We need the white skirt that closes the lower body of a lobby robot. Heights are from the floor, y from the robot's centre, front negative.

The styled surface is given: half width 251, front −254, back 192 at 186 high; 225, −224, 169 at 300; 166, −179, 131 at 450. A laser scanner looks out below, so keep 155 to 180 high open all round.

The hip shells start at 380 and lie 4 mm inside the styled surface. A camera recess starts in front at 388. Frame tabs with M3 threads hold the skirt at 214 high, on both sides at y −35 and behind. In front, a range sensor's 28 mm grommet sits at 364 and a loudspeaker, 90 x 62, is centred at 280.

Shoes and trolleys will knock it. For service it slides upward over the hips. 100 a year, with a cheap tool.

A shell half a metre across at 100 a year, with little money for a tool, points to vacuum forming. The given surface narrows all the way up, so the skirt can be formed as one tub that leaves its tool without a seam. I take ABS with a 3 mm wall, which is tough against shoes and leaves 1 mm to the hip shells.

The tub is then routed. The hem lies at 184, above the scanner's band. The top edge is a wave: it dips to about 387 in front, just under the camera recess, and climbs to 458 at the sides, so it overlaps the hips everywhere.

The rest is drilled: three countersunk M3 holes over the tabs, a 28 mm hole for the grommet, and 127 holes of 3.6 mm in six rings round a middle one for the loudspeaker. The skirt itself has nothing that reaches inward from the wall. The range sensor and its grommet do, and would strike the hip shells' foot at 380, so they are pulled out to the front first; then the skirt can slide up.

The model, in CadQuery:

```python
"""Skirt."""

import math
import cadquery as cq

BODY = ((164, 253, -257, 195, -58, 2.65, 2.1), (186, 251, -254, 192, -57, 2.65, 2.1), (240, 241, -243, 182, -52, 2.65, 2.1),
        (300, 225, -224, 169, -44, 2.65, 2.1), (370, 199, -202, 152, -36, 2.7, 2.1), (450, 166, -179, 131, -36, 2.7, 2.1),
        (510, 148, -162, 113, -36, 2.75, 2.1), (580, 133, -146, 97, -36, 2.8, 2.1), (660, 120, -138, 86, -35, 2.8, 2.1),
        (760, 115, -137, 82, -32, 2.85, 2.1), (860, 121, -138, 86, -20, 3, 2.1), (960, 132, -146, 97, -3, 3.1, 2.2),
        (1000, 137, -150, 102, 0, 3.1, 2.2), (1050, 144, -156, 108, 0, 3.1, 2.2), (1140, 156, -161, 119, 0, 2.9, 2.3),
        (1195, 158, -147, 117, 0, 2.7, 2.3), (1230, 153, -118, 108, 0, 2.5, 2.3), (1252, 141, -88, 97, 0, 2.3, 2.3),
        (1267, 118, -66, 85, 0, 2.1, 2.2), (1279, 84, -48, 71, 0, 2, 2.1), (1290, 57, -32, 56, 0, 2, 2), (1304, 32, -16, 36, 0, 2, 2))
FORMED_WALL = 3.0
HEM = 184
WAVE = ((-215, 381), (-197, 387), (-180, 409), (-159, 433), (-121, 453), (-85, 458), (-45, 454), (20, 434), (65, 412), (110, 396), (160, 388))  # y, z of the skirt's top edge
GRILLE_HOLE, LOW_GRILLE_Z, LOW_GRILLE_PITCH, LOW_GRILLE_RINGS, SONAR_Z, SONAR_D = 3.6, 280, 6.5, 6, 364, 28
BOTH = (1, -1)
CLEAR = {2: 2.4, 2.5: 2.9, 3: 3.4, 4: 4.5, 5: 5.5, 6: 6.6, 8: 9}  # clearance holes
SINK = 6.9
SHELL_SINK = 0.16


def rod(at, way, d, start, end):
    """A cylinder along way, from start to end as measured from at."""
    return cq.Solid.makeCylinder(d / 2, end - start, at + way * start, way)


def countersink(at, way, depth, deeper=0.0):
    """An M3 countersunk hole whose mouth is at, looking along way."""
    cone = deeper + (SINK - CLEAR[3]) / 2
    profile = [(0, -depth), (CLEAR[3] / 2, -depth), (CLEAR[3] / 2, -cone), (SINK / 2, -deeper), (SINK / 2, 0.6), (0, 0.6)]
    tool = cq.Workplane("XZ").polyline(profile).close().revolve(360, (0, 0, 0), (0, 1, 0))
    return tool.val().moved(cq.Location(cq.Plane(at, normal=way)))


def circle_points(d, count=4, start=45):
    return [(d / 2 * math.cos(a), d / 2 * math.sin(a)) for a in (math.radians(start + k * 360 / count) for k in range(count))]


def fine_rows(rows, count=600):
    """Rows at even steps, on curves that pass through the given ones and never overshoot them."""
    rows = [(*r, 0)[:8] for r in rows]
    steps = [math.hypot(b[0] - a[0], max(abs(v - u) for u, v in zip(a[1:4], b[1:4]))) for a, b in zip(rows, rows[1:])]
    rates = [[(v - u) / h for u, v in zip(a, b)] for a, b, h in zip(rows, rows[1:], steps)]
    slopes = [rates[0], *([2 * p * q / (p + q) if p * q > 0 else 0 for p, q in zip(a, b)] for a, b in zip(rates, rates[1:])), rates[-1]]
    out = []
    for i in range(count):
        s, k = i * sum(steps) / (count - 1), 0
        while k < len(steps) - 1 and s > steps[k]:
            s, k = s - steps[k], k + 1
        t, h = s / steps[k], steps[k]
        out.append(tuple((1 + 2 * t) * (1 - t) ** 2 * a + t * (1 - t) ** 2 * h * p + t * t * (3 - 2 * t) * b + t * t * (t - 1) * h * q
                         for a, b, p, q in zip(rows[k], rows[k + 1], slopes[k], slopes[k + 1])))
    return out


FINE_BODY = fine_rows(BODY)


def row_at(fine, z):
    """The row at height z, between the two fine rows next to it."""
    low, high = 0, len(fine) - 1
    while high - low > 1:
        middle = (low + high) // 2
        low, high = (middle, high) if fine[middle][0] < z else (low, middle)
    a, b = fine[low], fine[high]
    return tuple(u + (v - u) * (z - a[0]) / (b[0] - a[0]) for u, v in zip(a, b))


def rim_point(row, turn):
    """The point of a section in the direction turn (radians; 0 is the back, a quarter turn the right side)."""
    z, half, front, back, widest, n_front, n_back, x = row
    across, along = -math.sin(turn), math.cos(turn)
    n, reach = (n_back, back - widest) if along > 0 else (n_front, widest - front)
    size = (abs(across) ** n + abs(along) ** n) ** (-1 / n)
    return cq.Vector(x + half * across * size, widest + reach * along * size, z)


def skin_point(fine, z, turn, depth=0.0):
    """The point at height z that lies depth under the skin, and the outward normal there."""
    at = z
    for _ in range(6 if depth else 1):
        point = rim_point(row_at(fine, at), turn)
        along = rim_point(row_at(fine, at), turn + 0.01) - rim_point(row_at(fine, at), turn - 0.01)
        normal = along.cross(rim_point(row_at(fine, at + 0.5), turn) - rim_point(row_at(fine, at - 0.5), turn)).normalized()
        at = z + depth * normal.z
    point = point - normal * depth
    return cq.Vector(point.x, point.y, z), normal


def spot(fine, z, depth=0.0, x=None, y=None, back=False):
    """Point and normal of the skin at height z and a given x (in front, or behind) or y (on the left side)."""
    low, high = (math.pi, math.tau) if x is None else (math.pi / 2, -math.pi / 2) if back else (math.pi / 2, 1.5 * math.pi)
    for _ in range(20):
        point, normal = skin_point(fine, z, (low + high) / 2, depth)
        low, high = ((low + high) / 2, high) if (point.y < y if x is None else point.x < x) else (low, (low + high) / 2)
    return point, normal


def heights(fine, depth, z1, count):
    """Heights of the sections of a loft, closer where the skin lies flatter; a closed end moves in by depth."""
    fine = [r for r in fine if r[0] <= z1 + 1e-6]
    picks = [round(k * (len(fine) - 1) / (count - 1)) for k in range(count)]
    pairs = [(fine[max(k - 4, 0)], fine[min(k + 4, len(fine) - 1)]) for k in picks]
    leans = [math.atan2(((a[1] - b[1]) * 2 + (a[3] - a[2]) - (b[3] - b[2])) / 4, b[0] - a[0]) for a, b in pairs]
    return [fine[k][0] - depth * math.sin(lean) for k, lean in zip(picks, leans)]


def section(fine, z, depth=0.0, count=32):
    """A closed curve round the skin, or depth under it."""
    points = [skin_point(fine, z, (k + 0.5) * math.tau / count, depth)[0] for k in range(count)]
    return cq.Wire.assembleEdges([cq.Edge.makeSpline(points, periodic=True, parameters=list(range(count + 1)))])


def skin(fine, depth=0.0, z1=2000, count=18):
    """The solid inside the skin, or inside the surface that lies depth under it."""
    return cq.Solid.makeLoft([section(fine, z, depth) for z in heights(fine, depth, z1, count)])


def both_sides(*spots):
    return [(cq.Vector(s * p.x, p.y, p.z), cq.Vector(s * n.x, n.y, n.z)) for p, n in spots for s in BOTH]


def drilled():
    """All holes that are drilled in the skirt."""
    screws = [*both_sides(spot(FINE_BODY, 214, y=-35)), spot(FINE_BODY, 214, x=0, back=True)]
    holes = [(*spot(FINE_BODY, SONAR_Z, x=0), SONAR_D)]
    way = spot(FINE_BODY, LOW_GRILLE_Z, x=0)[1]
    points = [(0, 0), *(p for k in range(1, LOW_GRILLE_RINGS + 1) for p in circle_points(2 * k * LOW_GRILLE_PITCH, 6 * k, 0))]
    holes += [(spot(FINE_BODY, LOW_GRILLE_Z + z, x=x)[0], way, GRILLE_HOLE) for x, z in points]
    return cq.Compound.makeCompound([*(countersink(p, n, 6, SHELL_SINK) for p, n in screws),
                                     *(rod(p, n, d, -6 - d / 4, 2 + d / 8) for p, n, d in holes)])


LOWER = dict(z1=480, count=14)

side = (
    cq.Workplane("YZ", origin=(-300, 0, 0))
    .moveTo(-300, HEM)
    .lineTo(-300, WAVE[0][1])
    .lineTo(*WAVE[0])
    .spline(WAVE[1:], includeCurrent=True)
    .lineTo(300, WAVE[-1][1])
    .lineTo(300, HEM)
    .close()
    .extrude(600)
)

skirt = (
    cq.Workplane(obj=skin(FINE_BODY, **LOWER))
    .intersect(side)
    .cut(skin(FINE_BODY, FORMED_WALL, **LOWER))
    .cut(drilled())
)

result = skirt
```
